The handle that locks a stool's seat has two steel rods, and each needs a rounded end for the hand.

- The rod is 8 mm across, sawn square, and ends 124 mm from the spindle it turns about.
- A palm or a few fingers push sideways here: 40 N normally, 150 N at worst.
- At the lowest seat height, steel straps pass 21 mm above the rod's axis, screw heads under them, 110 mm from the spindle, come down to 16 mm above it, and a steel band, 159 mm from the spindle, hangs down to 7 mm above that axis. Fingers need room there too.
- The joint to the rod is permanent, and the handle is powder coated in an oven afterwards.
- No sharp edge may meet the hand.
- The need is 4,000 a year.

Oven coating and a permanent joint point to steel, so I turn the ball from S235 bar and weld it to the rod. At 16 mm it is twice the rod's diameter, enough to find by touch, but unless the seat is stopped higher, it leaves only 13 mm under the straps and 12 mm to their screws.

That is too little for a finger, which can be pinched against the ball as the seat is turned down. A smaller ball can't mend it, as the bare rod has only 12 mm under the screws. So I ask the spindle's designer for a loose steel ring between the handle's nut and the seat, 15 mm thick, 32 mm across and bored 23 mm to slide over the spindle's 22 mm thread. It stops the seat 15 mm higher. The straps then clear the ball by 36 − 8 = 28 mm. The screw heads come down to 31 mm above the rod's axis, and their flat ends stop 12 mm short of the ball's centre, so fingers have √(31² + 12²) − 8 = 25 mm there, the least that keeps them from being crushed. The band stays at least 27 mm off. The handle mustn't be made until the ring is part of the stool, as fingers can be pinched without it; the program below holds only the ball.

A full sphere would slope away from the rod all round and give the weld no square face. I run the sphere into a cone instead, at 30 degrees to the axis and tangent to it, down to a 10 mm throat. The throat gives the bead a small face round the rod, and the bead fills that 1 mm step.

The socket is 8.2 mm across and 7.3 mm deep, so the rod's end stops at the ball's centre. Sideways pushes are carried by the socket's length as well as by the bead. The drill's point goes a further 2.5 mm, which leaves over 5 mm of solid crown.

CAD program (CadQuery, mm):

```python
"""Ball. A ball about the origin, with a throat toward -Z that takes the rod.

The origin is the rod's end, 124 mm from the spindle's axis; +Z points outward along the rod, which lies level in use.
"""

from math import cos, radians, sin, tan
import cadquery as cq

SOCKET_D = 8.2  # takes the 8 mm rod with 0.2 mm of play
BALL_D = 16
THROAT_D = 10
THROAT_ANGLE = 30
THROAT_Z = (THROAT_D * cos(radians(THROAT_ANGLE)) - BALL_D) / 2 / sin(radians(THROAT_ANGLE))


def drilled_socket(depth):
    """A blind hole from z = 0 down, with the drill's point."""
    return (
        cq.Workplane("XZ")
        .polyline([(0, 0), (SOCKET_D / 2, 0), (SOCKET_D / 2, -depth), (0, -depth - SOCKET_D / 2 / tan(radians(59)))])
        .close()
        .revolve(360, (0, 0, 0), (0, 1, 0))
    )


BALL_SOCKET = cq.Location((0, 0, THROAT_Z), (180, 0, 0))


def on_crown(angle):
    """The point of the ball's outline at an angle from +X."""
    return (BALL_D / 2 * cos(radians(angle)), BALL_D / 2 * sin(radians(angle)))


ball = (
    cq.Workplane("XZ")
    .moveTo(0, THROAT_Z)
    .lineTo(THROAT_D / 2, THROAT_Z)
    .lineTo(*on_crown(-THROAT_ANGLE))
    .threePointArc(on_crown((90 - THROAT_ANGLE) / 2), (0, BALL_D / 2))
    .close()
    .revolve(360, (0, 0, 0), (0, 1, 0))
    .cut(cq.Workplane(obj=drilled_socket(-THROAT_Z).val().moved(BALL_SOCKET)))
)

result = ball
```
